Inside the rubber end of a robot thumb sits a metal core that a push link turns. Datum: the tip's pivot; z runs up the tip, +y toward the pad.
- Pivot: 1.96 mm pin, free to turn in 2 mm holes, with a 14.5 mm grip, through a post 7.8 mm wide and 2.6 mm in radius.
- Push link: 7.8 mm wide, on a second 1.96 mm pin at y -10.1, z 2.25, with the same grip.
- The tip turns 52 degrees about its pivot.
- Rubber is moulded round the core and has to stay on. Outside, it is 26.3 mm high; at z 17 it is 14 mm wide, from y -6.9, on the nail's flat, to 5.6.
- The pad presses with 9.8 N at z 17.
- 1,200 a year; dry rooms.

9.8 N × 17 mm is only 0.17 N m, so pins and rubber set this shape, not strength. It is milled from 6061-T6; the quantity is small, and the slot and both pivots need to be true to each other.

The lower part is a fork 14.5 mm wide, to suit the pins' grip. Its slot is 8.0 mm wide, 0.1 mm clear on each side of post and link. It is open to front and back, so both can swing, and closes at z 5.8.

From there a stem 6.8 mm wide rises to z 21.5. It leaves about 3.6 mm of rubber on each side at z 17 and nearly 5 mm over the end. Two 2.5 mm cross holes, at z 12 and 17.5, fill with rubber and hold the cover.

CAD program (CadQuery, mm):

```python
"""Thumb core."""

import math
import cadquery as cq

FAR = 150  # longer than any piece
LEAD_IN = 0.3
PIN_D = 2
THUMB_KEY_D = 2.5
THUMB_LEAN = 17
TIP_PIN = (2.2, -9.9)
NAIL_PIN = (-6.8, -4.8)
THUMB_GRIP = 14.5
THUMB_POST_W = 7.8
THUMB_EYE_R = 2.9
UPRIGHT = cq.Location((0, *TIP_PIN), (1, 0, 0), -THUMB_LEAN)  # the thumb's tip in the thumb's frame

NAIL_EYE = (UPRIGHT.inverse * cq.Location((0, *NAIL_PIN))).toTuple()[0][1:]
CORE_ROOF = 5.8
THUMB_KEYS = [(-1.6, 12), (-1, 17.5)]  # for the rubber

eye_w = 2 * THUMB_EYE_R - 0.6
strap = (
    cq.Workplane("YZ")
    .center(NAIL_EYE[0] / 2, NAIL_EYE[1] / 2)
    .slot2D(math.hypot(*NAIL_EYE) + eye_w, eye_w, math.degrees(math.atan2(NAIL_EYE[1], NAIL_EYE[0])))
    .extrude(THUMB_GRIP / 2, both=True)
)

web = (
    cq.Workplane("YZ")
    .polyline([(1.2, 0), (0.5, CORE_ROOF + 2.4), (-7.5, CORE_ROOF + 2.4), (NAIL_EYE[0], NAIL_EYE[1] + 1)])
    .close()
    .extrude(THUMB_GRIP / 2, both=True)
    .edges("|X and >Z")
    .fillet(1)
)

post = (
    cq.Workplane("YZ")
    .polyline([(1.5, CORE_ROOF), (2.8, 14), (1.5, 21.5), (-3, 21.5), (-7.5, CORE_ROOF + 2), (-7.5, CORE_ROOF)])
    .close()
    .pushPoints(THUMB_KEYS)
    .circle(THUMB_KEY_D / 2)
    .extrude((THUMB_POST_W - 1) / 2, both=True)
    .edges("|X and >Z")
    .fillet(1.5)
)

thumb_core_gap = cq.Workplane("XY", origin=(0, 0, -FAR)).box(
    THUMB_POST_W + 0.2, 2 * FAR, FAR + CORE_ROOF, centered=(True, True, False)
)

core = strap.union(web).union(post).cut(thumb_core_gap)

# reamed pin holes along x, with a lead-in on the side that the pins come from
result = (
    core.copyWorkplane(cq.Workplane("YZ", origin=(THUMB_GRIP / 2, 0, 0)))
    .pushPoints([(0, 0), NAIL_EYE])
    .cskHole(PIN_D, PIN_D + 2 * LEAD_IN, 90)
)
```
